- Sits on a small drive shaft between two 6001 ball bearings (12 × 28 × 8 mm) and passes the clamping force from one inner ring to the other.
- Shaft journal: 12.008 mm.
- Inner rings to be held 10 mm apart, face to face. They are 16 mm in outside diameter, and the outer rings begin just beyond.
- The housing between the bearings has a 24 mm bore and is 9.7 mm long, so that one outer ring can find its own place before it is bonded there.
- Clamping force from an M4 end screw, up to about 4 kN.
- The shaft turns at up to 2,900 rpm; the housing does not turn with it.
- Clean, dry space. 1,000 a year.

If the screw's force went through the balls, it would overload them. This sleeve carries it from ring to ring instead. Its 10 mm length is 0.3 more than the housing's land, so the outer ring is free to find its place before the bond sets, and the balls are not forced sideways.

It is turned from C45 bar and blackened. The bore of 12.2 mm slides over the journal without locating on it, since only the end faces matter.

The outside is 16.8 mm, well clear of the 24 mm housing bore. A 0.5 mm chamfer at each end brings the contact face down to 15.8 mm, so it touches the 16 mm inner ring and never the outer one. The remaining face, from 13.2 to 15.8 mm, has 59 mm². At 4 kN that is 68 MPa, low for this steel.

The part in CadQuery (millimetres):

```python
"""Bearing spacer. Takes the end screw's force from one inner ring to the other, past the balls. Z runs along the shaft, and the spacer lies from Z = 50 to 60"""

import cadquery as cq

LEAD = 0.5  # chamfer on outside corners
SHAFT_BEARING = (12, 28, 8)
SHAFT, SHAFT_COLLAR = 12, 16  # diameters of the shaft and of its collar

TRUNNION_END = 68
SHAFT_BEARINGS = (42, TRUNNION_END - SHAFT_BEARING[2])
BEARING_FLOOR = SHAFT_BEARINGS[0] + SHAFT_BEARING[2]

result = (
    cq.Workplane("XY", origin=(0, 0, BEARING_FLOOR))
    .circle(SHAFT_COLLAR / 2 + 0.4)
    .circle(SHAFT / 2 + 0.1)
    .extrude(SHAFT_BEARINGS[1] - BEARING_FLOOR)
    .edges("%CIRCLE")
    .chamfer(LEAD)
)
```
